We need 6,000 a year of the large half of a servo's first reduction gear. A nine-tooth motor pinion, module 0.3, 25 degree pressure angle, shifted out by 0.5 module, drives it at 6.15 mm between axes, for a ratio of 32 : 9. It must turn as one with a smaller gear on the same axis. That gear has 18 teeth of module 0.3, shifted out by 0.4; over 1.2 mm of its length they are turned and ground down to 5.5 mm across, up to a shoulder. Take the shoulder as datum: the case begins 1.35 mm from it, another wheel's teeth pass 5.26 mm from the axis, and the cover's side wall stands 5.15 mm from the axis. The joint carries up to 0.085 N m, at stall, and turns at up to about 6,600 rpm, unloaded, in grease.

The ratio and the 6.15 mm distance give 32 teeth of module 0.3. They are shifted inward by 0.5 module to match the pinion, so the tip radius is 4.95 mm, 0.31 clear of the passing wheel and 0.2 clear of the cover. The face is 1.2 mm, the length of the spigot, and leaves 0.15 to the case.

The small gear's cut-down teeth are ready-made keys. I broach 18 seats for them while the 16MnCr5 is soft, then hob and case-harden. Once hard, the seats are 5.488 mm across, 0.012 tight on the spigot, which centres the wheel. The broach allows for the quench; each lot is gauged once it is hard, and its spigots are ground to suit. The bore between them is 5.2.

If friction gave nothing and half the keys bore, 0.085 N m would press their flanks with about 25 MPa. A 0.25 mm cone at one end leads the spigot in.

The part in CadQuery (millimetres):

```python
"""First wheel. z = 0 is the face toward the case; the small gear's shoulder, the brief's datum, meets the face at z = 1.2, where the lead-in is."""

import math
import cadquery as cq


def polar(radius, angle, centre=(0, 0)):
    return centre[0] + radius * math.cos(math.radians(angle)), centre[1] + radius * math.sin(math.radians(angle))


class Gear:
    """Involute teeth that stand from the height low to the height high."""

    def __init__(self, module, teeth, shift, low, high):
        self.module, self.teeth, self.shift, self.low, self.high = module, teeth, shift, low, high

    pitch_r = property(lambda g: g.module * g.teeth / 2)
    tip_r = property(lambda g: g.pitch_r + g.module * min(1 + g.shift, MOST_ADDENDUM))
    root_r = property(lambda g: g.pitch_r + g.module * (g.shift - 1.25))
    base_r = property(lambda g: g.pitch_r * math.cos(math.radians(PRESSURE_ANGLE)))
    face = property(lambda g: g.high - g.low)


class Compound_gear:
    def __init__(self, wheel, pinion, spigot_d):
        self.wheel, self.pinion, self.spigot_d = wheel, pinion, spigot_d


PRESSURE_ANGLE, MOST_ADDENDUM, BACKLASH = 25, 1.3, 0.01  # the pinions are shifted out and topped, for stout teeth on a thick rim
MOTOR_SHIFT = 0.5
FIRST_SHIFT = 0.4
KEY_H, KEY_PLAY, SPIGOT_PRESS, SPIGOT_LEAD_IN = 0.15, 0.03, 0.012, 0.25  # the press is on the diameter
FIRST = Compound_gear(Gear(0.3, 32, -MOTOR_SHIFT, 21.05, 22.25), Gear(0.3, 18, FIRST_SHIFT, 22.25, 23.85), 5.5)


def flank_angle(gear, radius, wider=0.0):
    """Half the angle that a tooth takes at this radius."""
    involute = lambda angle: math.tan(angle) - angle
    pressure = math.radians(PRESSURE_ANGLE)
    thickness = gear.module * (math.pi / 2 + 2 * gear.shift * math.tan(pressure)) - BACKLASH + wider
    return math.degrees(thickness / (2 * gear.pitch_r) + involute(pressure) - involute(math.acos(min(gear.base_r / radius, 1))))


def teeth_plan(gear, wider=0.0):
    """All teeth of a gear, the first on +x; drawn wider, they give the room for these teeth."""
    start_r, pitch = max(gear.base_r, gear.root_r), 360 / gear.teeth
    middle_r = (2 * start_r + gear.tip_r) / 3
    edge = lambda radius, side, middle: polar(radius, middle + side * flank_angle(gear, radius, wider))
    plan = cq.Workplane("XY").moveTo(*edge(gear.root_r, -1, 0))
    for middle in (k * pitch for k in range(gear.teeth)):
        if start_r > gear.root_r:
            plan = plan.lineTo(*edge(start_r, -1, middle))
        plan = (
            plan.threePointArc(edge(middle_r, -1, middle), edge(gear.tip_r, -1, middle))
            .threePointArc(polar(gear.tip_r, middle), edge(gear.tip_r, 1, middle))
            .threePointArc(edge(middle_r, 1, middle), edge(start_r, 1, middle))
        )
        if start_r > gear.root_r:
            plan = plan.lineTo(*edge(gear.root_r, 1, middle))
        plan = plan.threePointArc(polar(gear.root_r, middle + pitch / 2), edge(gear.root_r, -1, middle + pitch))
    return plan.close()


def wheel_bore_d(stage):
    return stage.spigot_d - 2 * KEY_H


def seats(stage):
    """The splined bore of a wheel, with a seat for each turned-down tooth of its pinion."""
    depth = stage.wheel.face
    spigot = cq.Workplane("XY").circle((stage.spigot_d - SPIGOT_PRESS) / 2).extrude(depth)
    bore = cq.Workplane("XY").circle(wheel_bore_d(stage) / 2).extrude(depth)
    return teeth_plan(stage.pinion, KEY_PLAY).extrude(depth).intersect(spigot).union(bore)


def countersunk(at, z, diameter, width, way=1):
    """The lead-in of a hole that goes from the height z upward (way 1) or downward (-1)."""
    return cq.Solid.makeCone(diameter / 2 + width, diameter / 2, width, cq.Vector(*at, z), cq.Vector(0, 0, way))


stage = FIRST

result = (
    teeth_plan(stage.wheel)
    .extrude(stage.wheel.face)
    .cut(seats(stage))
    .cut(cq.Workplane(obj=countersunk((0, 0), stage.wheel.face, wheel_bore_d(stage), SPIGOT_LEAD_IN, way=-1)))
)
```
